Two of a drone's four rotors turn clockwise, seen from above, and each has two hinged blades. Design that blade; we need 600 a year, plus spares.

The pivot sits 22 from the shaft. It is a 5 mm shouldered screw in a knurled brass bush, 9 in diameter and 8 long, which becomes part of the blade. After washers, 8 is left between the hub's plates. Posts of 5.4 diameter stand on a 23 circle round the shaft, at 45° to the line of the pivots. The blade must fold at least 90° either way before it meets one.

The rotor is 533 in diameter with 203 (8 inch) pitch. It lifts 70 N at 5,900 rpm, when each blade pulls outward with about 1,600 N. Expect rain, grit and -10 to 40 °C.

A twisted blade at 600 a year, with spares for every crash, calls for a mould. I use nylon with 30 % glass, injected round the brass bush so that the pivot never bears on plastic.

The eye is 21 across and 8 thick. Beside the bush that leaves 12 x 8 = 96 mm², so 1,600 N gives 17 MPa on average. The smallest section that carries nearly the whole pull is where the aerofoil begins, 26 out: about 72 mm², or 22 MPa at most from the pull. Each blade also lifts 35 N, about 145 beyond that section. Alone, those 5 N m would put some 150 MPa on its modulus of 33 mm³, more than damp nylon bears. But the pull straightens the blade, and the lift's lever shrinks to about √(EI / pull) = √(9,000 x 77 / 1,600) = 21. So 35 x 21 = 735 N mm adds 22 MPa, which makes about 44 MPa, against some 100 for this nylon when damp. Local peaks are higher, and a whirl test must confirm them. The square shank stays as wide as the eye and meets a post at about 94°. Two pockets 3.5 deep core it from below, so that the thick root cools evenly.

The blade reaches 244.5 from the pivot. Its angle falls from 21.5° at 62 out to 7° at the tip, which holds the pitch near 210. Seen from above, the chord is widest, 49, between 62 and 90 out, and narrows to 11. The trailing edge is 1.0 thick, measured upright. Square to the blade, the steep inner part then keeps 0.9, the least that fills; 0.9 upright would leave it only about 0.8.

The model, in build123d:

```python
"""Clockwise blade. The origin is on the pivot's axis, 22 from the shaft and halfway up the eye; X runs out to the tip."""

from functools import cache
from math import radians, tan
from build123d import *

SIDES = (1, -1)
HUB_GAP = 9.5
WASHER_T = 0.5
EYE_R, EYE_BUSH = 10.5, 9  # a brass bush is moulded into each blade's eye
CORE_XS, CORE_Y, CORE_W, CORE_DEPTH, CORE_DRAFT = (8, 14.5), 5, 6, 3.5, 3  # two pockets core the shank out from below
SPRING_T = 0.5
EYE_T = HUB_GAP - 2 * WASHER_T - SPRING_T
SHANK_L = 13
BLADE_ROWS = [(26, 11, -13, 4.5, 13, 0.5), (42, 17, -24, 4.5, 22, 1), (62, 20, -29, 4.5, 21.5, 1), (90, 20, -29, 4.3, 16.5, 1), (125, 19, -27.5, 3.8, 13, 1.5),
              (160, 16.5, -25, 3.1, 10.5, 2), (195, 13, -21.5, 2.4, 9, 2.5), (225, 8, -17.5, 1.7, 8, 3), (244.5, -2, -13, 1.2, 7, 3.5)]
TRAIL_LAND = 1.0  # measured upright, so that the steep inner part keeps the 0.9 that fills
SECTION = ((0, 0, 0), (0.04, 0.54, 0.2), (0.12, 0.84, 0.55), (0.28, 1, 0.98), (0.62, 0.64, 0.84), (1, 0, 0))  # place along the chord, thickness, camber
CAMBER = 0.025


def camber_line(row):
    """The middle of a station from its leading to its trailing edge: (y, z) each."""
    x, lead, trail, _, angle, lift = row
    rise = CAMBER * (lead - trail) if x > SHANK_L else 0
    return [(y := lead + (trail - lead) * u, lift + y * tan(radians(angle)) + rise * camber) for u, _, camber in SECTION]


def aerofoil(row):
    """A station with a round nose and a thin, rounded trailing edge; the shank's is square."""
    x, thick, middle = row[0], row[3], camber_line(row)
    lands = [TRAIL_LAND * u if x > SHANK_L else thick for u, _, _ in SECTION]

    def surface(way):
        return [(y, z + way / 2 * (land + (thick - land) * full)) for (y, z), land, (_, full, _) in zip(middle, lands, SECTION)][x > SHANK_L:]

    with BuildLine(mode=Mode.PRIVATE):
        back, face = Spline(*surface(1)), Spline(*surface(-1)[::-1])
        trail = ThreePointArc(back @ 1, (middle[-1][0] - TRAIL_LAND / 3, middle[-1][1]), face @ 0) if x > SHANK_L else Line(back @ 1, face @ 0)
        nose = Spline(face @ 1, middle[0], back @ 0, tangents=(face % 1, (0, 1), back % 0)) if x > SHANK_L else Line(face @ 1, back @ 0)
    return Plane.YZ.offset(x) * Face(Wire([back, trail, face, nose]))


SHANK_ROW = (SHANK_L, EYE_R, -EYE_R, EYE_T, 0, 0)


@cache
def make_blade_ccw():
    """At 5,900 rpm it pulls about 1,600 N."""
    with BuildPart() as blade:
        with BuildSketch():
            Circle(EYE_R)
            with Locations((SHANK_L / 2, 0)):
                Rectangle(SHANK_L, 2 * EYE_R)
        extrude(amount=EYE_T / 2, both=True)
        loft([aerofoil(SHANK_ROW), aerofoil(BLADE_ROWS[0])])
        loft([aerofoil(row) for row in BLADE_ROWS])
        Hole(EYE_BUSH / 2)
        with BuildSketch(Plane.XY.offset(-EYE_T / 2)):
            with Locations(*[(sum(CORE_XS) / 2, s * CORE_Y) for s in SIDES]):
                SlotCenterToCenter(CORE_XS[1] - CORE_XS[0], CORE_W)
        extrude(amount=CORE_DEPTH, taper=CORE_DRAFT, mode=Mode.SUBTRACT)
    return blade.part


with BuildPart() as blade:
    mirror(make_blade_ccw(), Plane.XZ)

result = blade.part
```
